This is the shoulder piece of a human-shaped serving robot: it joins two tray arms, a neck, a chest screen and the back shell to one column. Measure from the column's top and axis. The column has four M6 threads at 164 × 72 mm. Each arm ends in a flat face 134 mm out, centred 48 mm up, with three M6 screws 18 mm apart on a line that leans 6°, its top toward the back, and a lead 16.5 mm to either side. The neck's foot has four M5 screws at 84 × 28 mm, centred 3 mm ahead, with leads through its middle. Screen pillars meet a plane 66 mm ahead with four M4 threads at 80 × 44 mm, centred 54 mm up. Two M5 studs for the back meet a plane 66 mm behind, 28 and 68 mm up. One arm may bring 25 N m about the shoulder axis. The shell leaves 286 mm of width. We build 200 robots a year.

Four upright faces around one level face call for a single plate with four flanges bent up. S235, 5 mm thick, is laser-cut and bent, so no weld can pull the shoulders out of line, and then powder-coated.

The load that counts is the tray's. Across the outer two shoulder screws, 25 N m makes 25/0.036 = 700 N, which M6 holds. From the arm's flange to the nearest column screws the plate twists: at its 86 mm width, 25,000 / (86 × 5²/3) gives 35 MPa.

The shoulder holes are 6.6 mm, and their play lets the tray be set level. At each shoulder two 9 mm holes pass the leads, and a 24 mm hole opens into the neck.

The front flange is 100 mm wide for the screen's four screws. The rear one is 40 mm, for two tapped M5 holes. The neck's holes are tapped too, so no nuts are needed beneath.

The model, in FreeCAD:

```python
"""Yoke. The shoulder plate: its ends carry the arms, its front tab the screen and its rear tab the back.

Z is the height above the floor, with the column's top at 1086; the front is toward -Y."""

import FreeCAD as App
import Part
from FreeCAD import Vector

NECK_Y = -3
SHOULDER_X = 183
SHOULDER_Z = 1134
ARM_LEAN = 6
SCREEN_Z = 1132
PILLAR_DZ = 20
COLUMN_TOP = 1086
YOKE_T, YOKE_X, YOKE_Y, YOKE_W, YOKE_EAR, YOKE_PITCH, NECK_PITCH = 5, 134, 66, 100, 86, (164, 72), (84, 28)
SHOULDER_PITCH = 18
LEAD_OFFSET = 16.5
LEAD_HOLE = 9
DISPLAY_PITCH = (80, 44)
DISPLAY_DZ = 8
CLEAR = {3: 3.4, 4: 4.5, 5: 5.5, 6: 6.6, 8: 9}
SIDES = (1, -1)


def grid(dx, dy, x=0, y=0):
    return [(x + i * dx / 2, y + j * dy / 2) for i in SIDES for j in SIDES]


SHOULDER = App.Placement(Vector(SHOULDER_X, 0, SHOULDER_Z), App.Rotation(Vector(1, 0, 0), -ARM_LEAN))  # X outward, Z up the arm


def shoulder_holes(lead_hole):
    """Three screws along the arm, whose play lets the tray be set level, and the way for a lead on either side."""
    return [((k * SHOULDER_PITCH, 0), CLEAR[6]) for k in (-1, 0, 1)] + [((0, side * LEAD_OFFSET), lead_hole) for side in SIDES]


def folded(points, thickness, width):
    """A strip bent in X and Z along its middle line, with an inside radius of one thickness.

    The bends are square and turn from X toward Z."""
    middle = [Vector(x, 0, z) for x, z in points]
    ways = [(b - a).normalize() for a, b in zip(middle, middle[1:])]
    normals = [Vector(-way.z, 0, way.x) for way in ways]
    offsets = [normals[0]] + [a + b for a, b in zip(normals, normals[1:])] + [normals[-1]]
    inside = [p + o * (thickness / 2) for p, o in zip(middle, offsets)]
    outside = [p - o * (thickness / 2) for p, o in zip(middle, offsets)]

    profile = Part.Face(Part.makePolygon(inside + outside[::-1] + inside[:1]))
    profile.translate(Vector(0, -width / 2, 0))
    strip = profile.extrude(Vector(0, width, 0))
    for corners, radius in ((inside[1:-1], thickness), (outside[1:-1], 2 * thickness)):
        edges = [e for e in strip.Edges if any((e.CenterOfMass - p).Length < 0.01 for p in corners)]
        strip = strip.makeFillet(radius, edges)
    return strip


mid, ear, tab = COLUMN_TOP + YOKE_T / 2, YOKE_X - YOKE_T / 2, YOKE_Y - YOKE_T / 2

strip = folded([(-ear, SHOULDER_Z + 29), (-ear, mid), (ear, mid), (ear, SHOULDER_Z + 29)], YOKE_T, YOKE_EAR)

outline = [Vector(side * x, side * y / 2, COLUMN_TOP) for side in SIDES for x, y in ((YOKE_X - 26, -YOKE_W), (YOKE_X - 16, -YOKE_EAR), (YOKE_X - 16, YOKE_EAR), (YOKE_X - 26, YOKE_W))]
plate = Part.Face(Part.makePolygon(outline + outline[:1])).extrude(Vector(0, 0, YOKE_T))

front = folded([(45, mid), (tab, mid), (tab, SCREEN_Z + 42)], YOKE_T, DISPLAY_PITCH[0] + 20)
front = front.rotated(Vector(0, 0, 0), Vector(0, 0, 1), -90)
rear = folded([(45, mid), (tab, mid), (tab, SHOULDER_Z + PILLAR_DZ + 10)], YOKE_T, 40)
rear = rear.rotated(Vector(0, 0, 0), Vector(0, 0, 1), 90)

part = strip.multiFuse([plate, front, rear]).removeSplitter()

holes = []
for d, places in ((24, [(0, NECK_Y)]), (CLEAR[6], grid(*YOKE_PITCH)), (5, grid(*NECK_PITCH, 0, NECK_Y))):
    for x, y in places:
        holes.append(Part.makeCylinder(d / 2, YOKE_T, Vector(x, y, COLUMN_TOP)))
for (along, across), d in shoulder_holes(LEAD_HOLE):
    holes.append(Part.makeCylinder(d / 2, 400, SHOULDER.multVec(Vector(0, across, along)), Vector(-1, 0, 0)))
for x, z in grid(*DISPLAY_PITCH, 0, SCREEN_Z + DISPLAY_DZ):
    holes.append(Part.makeCylinder(CLEAR[4] / 2, 2 * YOKE_T, Vector(x, -tab - YOKE_T, z), Vector(0, 1, 0)))
for side in SIDES:
    holes.append(Part.makeCylinder(2.5, 2 * YOKE_T, Vector(0, tab - YOKE_T, SHOULDER_Z + side * PILLAR_DZ), Vector(0, 1, 0)))

result = part.cut(holes).removeSplitter()
Part.show(result)
```
